An underwater vehicle's round pressure hull lies across beams between two upright side plates. Design the beam. Heights are from the hull's axis.

- Hull: 164 mm tube with a 1.5 mm rubber liner, so 83.5 mm in radius.
- Side plates: inner faces 130 mm either side of the axis. Each has a pocket 3 mm deep, 10.5 mm wide and 32.5 mm high, centred 98 mm below the axis, and two 4.5 mm holes for M4 screws, 90 and 106 mm below.
- Load: 180 N downward from the hull, when the vehicle is jerked.
- The hull is laid in from above and must not roll off before it is strapped down.
- A thruster's jet crosses the side plates above the pockets. Within 35 mm of the plates, stay at least 75 mm below the axis.
- Fresh water, 5 to 30 °C.
- Four a year.

The pockets set a beam 266 mm long, with ends 32 mm high, in 10 mm sheet. I rout it from HDPE, which neither corrodes nor weighs anything in water.

The cradle has a radius of 83.4 mm, 0.1 mm under the liner's, so the rubber is lightly squeezed. Two horns rise to 48 mm below the axis and hold the hull about 55° up each side. They start 100 mm from the middle; outside that the top stays 82 mm below the axis, clear of the jet. The horns' corners are rounded to 8 mm.

Under the hull 30.6 mm of depth is left. With all 180 N at mid-span the moment is 12 N m and the stress 7.7 MPa, against about 25 MPa yield.

M4 threads cut in HDPE would strip, so each screw enters a 4.5 mm hole in the end and meets a steel cross nut in an 8 mm hole, 13 mm in.

CAD program (FreeCAD, mm):

```python
"""Saddle. Cross beam under the hull: x across, y up, with the hull's axis at y = 220."""

import math
import FreeCAD as App
import Part
from FreeCAD import Vector

CLEAR = {2.2: 2.6, 2.5: 2.7, 2.9: 3.2, 3: 3.4, 4: 4.5, 4.2: 4.5, 5: 5.5}
PORT, STARBOARD = -1, 1
SIDES = (PORT, STARBOARD)
AXIS_Z = 220
PLATE, SIDE_IN = 10, 130
HOUSING = 3
HOUSED = SIDE_IN + HOUSING
CROSS_NUT_D = 8
CROSS_NUT_X = 120
EDGE_HOLE_END = 113
SADDLE_Z, SADDLE_H, SADDLE_SCREW_GAP, CRADLE_R = 122, 32, 16, 83.4
HORN_Z, HORN_X, HORN_FOOT_X, HORN_R = 172, 78, 95, 8


def corners(size, at=(0, 0)):
    return [(at[0] + i * size[0] / 2, at[1] + j * size[1] / 2) for i in SIDES for j in SIDES]


SADDLE_EDGE_HOLES = [Vector(*p, PLATE / 2) for p in corners((2 * HOUSED, SADDLE_SCREW_GAP), (0, SADDLE_Z))]


def cross_nut_holes(mouths):
    """For each screw a hole in the edge, and one through the plate for its nut."""
    holes = []
    for mouth in mouths:
        nut = Vector(math.copysign(CROSS_NUT_X, mouth.x), mouth.y, -1)
        holes.append(Part.makeCylinder(CROSS_NUT_D / 2, PLATE + 2, nut))
        holes.append(Part.makeCylinder(CLEAR[4] / 2, abs(mouth.x) - EDGE_HOLE_END, mouth, Vector(-mouth.x, 0, 0)))
    return holes


low, high = SADDLE_Z - SADDLE_H / 2, SADDLE_Z + SADDLE_H / 2
half = [(HOUSED, low), (HOUSED, high), (HORN_FOOT_X, high), (HORN_X, HORN_Z)]
points = [Vector(x, y, 0) for x, y in half + [(-x, y) for x, y in reversed(half)]]
outline = Part.Face(Part.makePolygon(points + points[:1]))
saddle = outline.extrude(Vector(0, 0, PLATE))

# Round the horns and their feet
horn_edges = [e for e in saddle.Edges if e.BoundBox.ZLength > PLATE / 2 and abs(e.CenterOfMass.x) < HOUSED - 1]
saddle = saddle.makeFillet(HORN_R, horn_edges)

saddle = saddle.cut(Part.makeCylinder(CRADLE_R, PLATE + 2, Vector(0, AXIS_Z, -1)))
for hole in cross_nut_holes(SADDLE_EDGE_HOLES):
    saddle = saddle.cut(hole)

result = saddle
Part.show(result)
```
